- Connects a power module's steel case to the metal wall of its bay while the module slides in and out.
- Datum: its 2.5 mm rivet, at the inner face of a case wall 0.8 mm thick.
- The wall has a window 7 mm high, from 8.5 to 18.5 mm ahead of the rivet.
- It must reach a bay wall up to 0.8 mm outside the case and survive being pushed flush.
- Behind it, an insulating film stands 1.2 mm from the wall up to 11 mm ahead of the rivet; beyond that, a fan stands 2.4 mm away.
- It must not catch in either direction of travel.
- 100,000 a year.

Sliding both ways asks for a hump with two slopes. The strip runs along the wall, rises through the window at about 30° and comes down again. The crest is 13.5 mm from the rivet and stands 1 mm outside the case. The tail runs on 2.5 mm past the window behind the wall, so nothing can hook under it and pull it out.

It is spring-temper 301 stainless, 0.2 mm thick and 6 mm wide, cut and bent in a progressive die. Pushed flush, it presses with about 1 N, which adds nothing noticeable to the insertion force. Beside the rivet hole only 3.4 mm of width is left, and the stress there is about 570 MPa, well within what this temper takes.

The bends have a 1 mm inside radius, five times the thickness, because spring-temper strip cracks in tight ones.

CAD program (CadQuery, mm):

```python
"""Earthing spring.

The origin is on the rivet's axis at the outer face of the case wall, 0.8 mm outside the datum;
y points out of the case, and the window lies ahead of the rivet, towards -x.
"""

import math

import cadquery as cq

T = 0.8
RIVET_HOLE = 2.6
EARTH_W = 6
EARTH_T = 0.2
EARTH_R = 1
EARTH_PROUD = 1
EARTH_LINE = [(x, y - T - EARTH_T / 2) for x, y in [(4, 0), (-10, 0), (-13.5, T + EARTH_PROUD + EARTH_T), (-17, 0), (-21, 0)]]

start, foot, peak, far_foot, end = EARTH_LINE
slope = math.atan2(peak[1] - foot[1], foot[0] - peak[0])
h = EARTH_T / 2
foot_shift = h * math.tan(slope / 2)
peak_shift = h / math.cos(slope)

# Sharp corners of the sheet's two sides
upper = [
    (foot[0] + foot_shift, foot[1] + h),
    (peak[0], peak[1] + peak_shift),
    (far_foot[0] - foot_shift, far_foot[1] + h),
]
lower = [
    (foot[0] - foot_shift, foot[1] - h),
    (peak[0], peak[1] - peak_shift),
    (far_foot[0] + foot_shift, far_foot[1] - h),
]

spring = (
    cq.Workplane("XY")
    .polyline(
        [(start[0], start[1] + h), *upper, (end[0], end[1] + h)]
        + [(end[0], end[1] - h), *lower[::-1], (start[0], start[1] - h)]
    )
    .close()
    .extrude(EARTH_W / 2, both=True)
)

# Bends: EARTH_R inside, one sheet thickness more outside
inside = [upper[0], lower[1], upper[2]]
outside = [lower[0], upper[1], lower[2]]
for corners, radius in [(inside, EARTH_R), (outside, EARTH_R + EARTH_T)]:
    for x, y in corners:
        spring = spring.edges(cq.selectors.NearestToPointSelector((x, y, 0))).fillet(radius)

rivet_hole = cq.Workplane("XZ").circle(RIVET_HOLE / 2).extrude(2 * T, both=True)

result = spring.cut(rivet_hole)
```
